- Joins two neighbouring AA cells in series inside a toy's battery bay: the plus pip of one, and the minus end of the next through a soldered spring of 5 mm outside and 4 mm inside diameter.
- Cells lie side by side, 14.7 mm apart, their axes 7.5 mm below the bay's ceiling (the datum). The door is 15.1 mm below it.
- Each cell has its own slot, 8.8 mm wide and 0.85 mm deep, formed by ribs that run from the ceiling to 11.5 mm below it. Parts enter from the door side.
- Lips stop a cell's flat end 1.75 mm off the end wall; a pip reaches 1.2 mm further.
- Above each slot a 3.8 × 1.0 mm opening passes through the 1.6 mm ceiling, flush with the end wall. Its outer top edge is eased by 0.3 mm, for a tang to fold over.
- Carries 0.46 A, and 1.2 A if the motor stalls.
- Needed: 200,000 a year.

The ribs between the cells decide the shape. A plain rectangle can't slide past them, so I cut a fork: two fingers 8.4 mm wide, joined only at the door end by a strip 3 mm high. The strip's top is 11.8 mm below the ceiling, 0.3 mm clear of the ribs.

It is stamped from 0.38 mm steel and nickel-plated. The strip's section is 3 × 0.38 = 1.14 mm². Over the 6.3 mm gap that is under 1 mΩ, so even 1.2 A loses only about a millivolt.

Each finger has a 0.7 mm dimple at the cell's axis. Its top stands 1.08 mm off the wall, where a pip reaches it and a flat end can't, and its 3.8 mm base centres the spring on the other finger. A 3.4 mm tang on each finger passes through the ceiling and folds over by 1.8 mm. No lead is soldered here, so the tangs have no eye.

The part in FreeCAD (millimetres):

```python
"""Bridge contact, as fitted: its tangs go in straight, and are drawn folded.
y points up from the door, with the bay's ceiling at y = 20.7; the back lies on the end wall at z = 0."""

import math
import FreeCAD as App
import Part
from FreeCAD import Vector

INNER_WALL = 1.6  # the bay's ceiling
CELL_PITCH, CELL_Z = 14.7, 13.2
BAY_ROOF = 20.7
CONTACT_T, CONTACT_W, CONTACT_Z, CONTACT_LINK, DIMPLE = 0.38, 8.4, (5.9, 20.6), 3, (2.4, 0.7)  # the dimple's top and height
TANG_W, BRIDGE_TANG, FOLD_R = 3.4, 24.6, 0.3  # the tangs' tops in the flat
BAY_TOP = BAY_ROOF + INNER_WALL
CONTACT_R = 0.5
FOLD = (BAY_TOP - FOLD_R, BAY_TOP - FOLD_R + math.pi / 2 * (FOLD_R + CONTACT_T / 2))  # where a tang's bend starts and ends in the flat


def brick(x0, x1, y0, y1, z0, z1):
    return Part.makeBox(x1 - x0, y1 - y0, z1 - z0, Vector(x0, y0, z0))


def fingers(count):
    """Where a contact's fingers stand: one for each cell that it touches."""
    return [(k - (count - 1) / 2) * CELL_PITCH for k in range(count)]


def contact_outline(count):
    """A contact in the flat. Each finger ends in a tang that goes through the bay's roof."""
    (z0, z1), points = CONTACT_Z, []
    side = [(CONTACT_W / 2, z0 + CONTACT_LINK), (CONTACT_W / 2, z1), (TANG_W / 2, z1), (TANG_W / 2, BRIDGE_TANG)]
    for x in fingers(count):
        points += [(x - u, z) for u, z in side] + [(x + u, z) for u, z in side[::-1]]
    return [(points[0][0], z0), *points[1:-1], (points[-1][0], z0)][::-1]


def flat_contact(count):
    top, high = DIMPLE
    points = [Vector(x, y, 0) for x, y in contact_outline(count)]
    plate = Part.Face(Part.makePolygon(points + points[:1])).extrude(Vector(0, 0, CONTACT_T))
    corners = [e for e in plate.Edges if e.BoundBox.ZLength > CONTACT_T / 2]
    plate = plate.makeFillet(CONTACT_R, corners)
    # the dimple meets a cell's pip, or centres a spring
    outer, inner = [
        [Part.makeCone(top / 2 + high, top / 2, high, Vector(x, CELL_Z, z)) for x in fingers(count)]
        for z in (CONTACT_T, 0)
    ]
    return plate.fuse(outer).removeSplitter().cut(inner)


count = 2

flat, (start, end), wide = flat_contact(count), FOLD, CELL_PITCH
fold = Vector(0, start, -FOLD_R), Vector(-1, 0, 0)
plate = flat.common(brick(-wide, wide, 0, start, -2, 2))
tangs = []
for x in fingers(count):
    x0, x1 = x - TANG_W / 2, x + TANG_W / 2
    section = Part.Face(Part.makePolygon([
        Vector(x0, start, 0),
        Vector(x1, start, 0),
        Vector(x1, start, CONTACT_T),
        Vector(x0, start, CONTACT_T),
        Vector(x0, start, 0),
    ]))
    tangs.append(section.revolve(*fold, 90))
    tip = flat.common(brick(x - TANG_W, x + TANG_W, end, 2 * end, -1, 1))
    tip.translate(Vector(0, start - end, 0))
    tip.rotate(*fold, 90)
    tangs.append(tip)

result = plate.fuse(tangs).removeSplitter()
Part.show(result)
```
